In a robot's forearm a small servo motor drives a belt, and has to be held so that the belt can be tensioned. Coordinates start at the motor's axis, with x toward the driven pulley's axis at (49.7, 0) mm. The motor weighs 0.7 kg and is 40 mm square. It has a 30 mm pilot, 2.5 mm high, and two 4.5 mm through holes on a 46 mm circle, at 45° and 225°.

Two cast posts with M4 threads stand at (20, ±31) mm, on the shaft's side. The motor needs ±2 mm along x, against a belt pull of up to 120 N. A bundle of wires comes out along the driven axis and must pass freely; the bracket that ties it has one M4 screw, at (49.7, 14.5) mm. 1,500 a year, indoors.

One flat plate does all of this: 4 mm DC01, laser-cut, tapped and zinc-plated. At 4 mm it gives an M4 screw more than five threads, so the motor and the wire bracket screw straight into it without nuts.

A 30.3 mm hole centres the motor's pilot. Two slots, 4.5 mm wide with 4 mm of travel along x, lie over the posts. With 2 kN in each screw, friction holds about 2 x 2,000 x 0.15 = 600 N, well over the belt's 120 N.

The outline goes only where something is fixed. It is ±22 mm round the motor and reaches out to ±38 mm for the posts. A single arm runs to x = 58 mm on one side for the bracket's screw. Below y = 8 mm the plate ends at x = 31 mm, which leaves the driven axis open for the wires.

The model, in build123d:

```python
"""J4 motor plate."""

from collections import namedtuple
from math import cos, pi, radians, sin, sqrt
from build123d import *

Z = Vector(0, 0, 1)
PITCH = {3: 0.5, 4: 0.7, 5: 0.8, 6: 1, 8: 1.25, 10: 1.5}
CLEAR = {3: 3.4, 4: 4.5, 5: 5.5}
RUN_OUT = 2.5  # pitches drilled under a blind thread
STOCK = 1  # cast on where a face is machined
Holes = namedtuple("Holes", "name at spots d depth kind spot sunk", defaults=("drill", 0, 2 * STOCK))


def polar(r, angle):
    return r * cos(radians(angle)), r * sin(radians(angle))


def circle_of(count, d, first=None):
    return [polar(d / 2, (180 / count if first is None else first) + 360 * k / count) for k in range(count)]


def on(at, x=0, y=0, z=0):
    return at.from_local_coords((x, y, z))


def shifted(at, x=0, y=0, z=0):
    return Plane(on(at, x, y, z), at.x_dir, at.z_dir)


Motor = namedtuple("Motor", "watts frame body cap shaft reach pilot flange bolts board_at")
BOLTS_40 = tuple(circle_of(2, 46, 45))
MOTOR_100 = Motor(100, 40, 74, 16, 8, 25, 30, 6, BOLTS_40, 48)
PLATE = 4
SLOT_TRAVEL = 4
Belt = namedtuple("Belt", "pitch small large cord groove sunk width back face wheel set_screw")
HTD_3M = Belt(3, 24, 48, 0.38, 2.05, 0.3, 6, 1.2, 7.5, 9, 3)


def centres(belt, length):
    """The distance between the pulleys of a belt of that length."""
    free, step = length - belt.pitch * (belt.small + belt.large) / 2, belt.pitch * (belt.large - belt.small) / pi
    return (free + sqrt(free**2 - 2 * step**2)) / 4


Plate = namedtuple("Plate", "motor corners slots along bracket")
TIE_OUT = 14.5
J4_BELT = 210
J4_CENTRES = centres(HTD_3M, J4_BELT)
J4_PLATE = Plate(MOTOR_100, [(-22, -22), (9, -22), (9, -38), (31, -38), (31, 8), (58, 8), (58, 23), (31, 38), (9, 38), (9, 22), (-22, 22)],
                 [(20, -31), (20, 31)], 0, [(J4_CENTRES, TIE_OUT)])
PLATE_CORNER = 3


def outline(at, corners, radius=0):
    face = Face(Wire.make_polygon([on(at, *c) for c in corners]))
    return face.fillet_2d(radius, face.vertices()) if radius else face


def rods(at, spots, d, z0, z1):
    return [Solid.make_cylinder(d / 2, z1 - z0, shifted(at, x, y, z0)) for x, y in spots]


def drill(*groups):
    for g in groups:
        if g.spot:
            add(rods(g.at, g.spots, g.spot, 0, g.sunk), mode=Mode.SUBTRACT)
        cutters = rods(g.at, g.spots, g.d, -g.depth, 0)
        if g.kind == "tap":
            cutters += rods(g.at, g.spots, g.d - PITCH[g.d], -g.depth - RUN_OUT * PITCH[g.d], -g.depth)
        if g.kind == "ream":
            cutters += rods(g.at, g.spots, g.d - 0.2, -g.depth - 0.6, -g.depth)
        add(cutters, mode=Mode.SUBTRACT)


def plate_blank(plate):
    with BuildSketch() as blank:
        add(outline(Plane.XY, plate.corners, PLATE_CORNER))
        Circle(plate.motor.pilot / 2 + 0.15, mode=Mode.SUBTRACT)
        with Locations(*plate.slots):
            SlotCenterToCenter(SLOT_TRAVEL, CLEAR[4], plate.along, mode=Mode.SUBTRACT)
    return blank.face()


def plate_holes(plate):
    return Holes("motor and bracket screws", Plane.XY.offset(PLATE), [*plate.motor.bolts, *plate.bracket], 4, PLATE + 2, "tap")


plate = J4_PLATE

with BuildPart() as part:
    extrude(plate_blank(plate), PLATE, dir=Z)
    drill(plate_holes(plate))

result = part.part
```
